At the far end of each drive belt a toothed pulley turns on two ball bearings 6000 (10 x 26 x 8). We need the fixed axle under them.

Measured along the axle from the belt's mid-plane:
- The bearings fill -8 to 8, side by side.
- A flat slide lies at -17, with one M6 thread on the axle's line. A cap screw and a 12 mm washer come from the pulley side and hold everything.
- The pulley's underside is at -12.5, with a 22 mm opening; screw heads on it reach -14.2, at radius 14 and beyond.

The belt pulls square to the axle with 1000 N at rest and up to 1430 N at the drive's peak force, always in the same direction. The axle must not rock on the slide, or the belt runs off to one side. Fitters take the pulley with its bearings off the axle on the bench, without a press.

The pull stands still while the pulley turns, so the inner rings may slide onto their seat. It is 9.99 mm in diameter, and the pulley comes off by hand with its bearings. The washer lands on the axle's end at 8, which takes the screw's preload, and keeps both rings on the seat beside a 14 mm shoulder at -8, which touches the inner ring only. Each ring may be 0.12 mm narrower than 8 mm, so the pulley can shift along the axle by up to 0.24 mm; it has 1.5 mm of room.

The M6 screw runs through the axle in a 6.2 mm hole. That leaves a 10 / 6.2 tube at the shoulder: 1430 N x 8 mm over 84 mm³ is 136 MPa, and the screw's preload of 9 kN over 48 mm² adds 188 MPa. Cold-drawn C45 yields above 400 MPa and bears the 324 MPa.

Against rocking, the axle ends in a foot 22 in diameter and 3 thick. The belt tips it with 1430 N x 17 mm = 24 N m. The edge of a 22 / 6.2 ring starts to lift when the moment passes the preload times 2.97 mm. A screw of class 8.8, tightened with 10 N m to a preload of about 9 kN, holds 9000 x 2.97 mm = 27 N m, so the foot stays flat; 7 kN would hold only 21 N m. Its top at -14 clears the pulley by 1.5 mm.

It is turned and drilled from cold-drawn bar, faced in a second chucking and blackened.

CAD program (FreeCAD, mm):

```python
"""Return axle."""

import FreeCAD as App
import Part
from FreeCAD import Vector

MOUNT_Z = -29
RETURN_BEARING = (10, 26, 8)
SLIDE_T = 12
AXLE_FOOT = (22, 3)


def span(pair):
    return pair[1] - pair[0]


def rim(shape, radius, z):
    """The circular edges of a radius at a height."""
    return [e for e in shape.Edges if isinstance(e.Curve, Part.Circle)
            and abs(e.Curve.Radius - radius) < 1e-4 and abs(e.CenterOfMass.z - z) < 1e-4]


AXLE_Z, AXLE_R = (MOUNT_Z + SLIDE_T, RETURN_BEARING[2]), RETURN_BEARING[0] / 2 - 0.005
FOOT_TOP = AXLE_Z[0] + AXLE_FOOT[1]
SHOULDER_R, SHOULDER_Z = 7, -RETURN_BEARING[2]

foot = Part.makeCylinder(AXLE_FOOT[0] / 2, AXLE_FOOT[1], Vector(0, 0, AXLE_Z[0]))
shoulder = Part.makeCylinder(SHOULDER_R, SHOULDER_Z - FOOT_TOP, Vector(0, 0, FOOT_TOP))
journal = Part.makeCylinder(AXLE_R, AXLE_Z[1] - SHOULDER_Z, Vector(0, 0, SHOULDER_Z))

axle = foot.multiFuse([shoulder, journal]).removeSplitter()
axle = axle.makeFillet(1, rim(axle, SHOULDER_R, FOOT_TOP))
axle = axle.makeChamfer(0.4, rim(axle, AXLE_R, AXLE_Z[1]))

bore = Part.makeCylinder(6.2 / 2, span(AXLE_Z) + 2, Vector(0, 0, AXLE_Z[0] - 1))

result = axle.cut(bore)
Part.show(result)
```
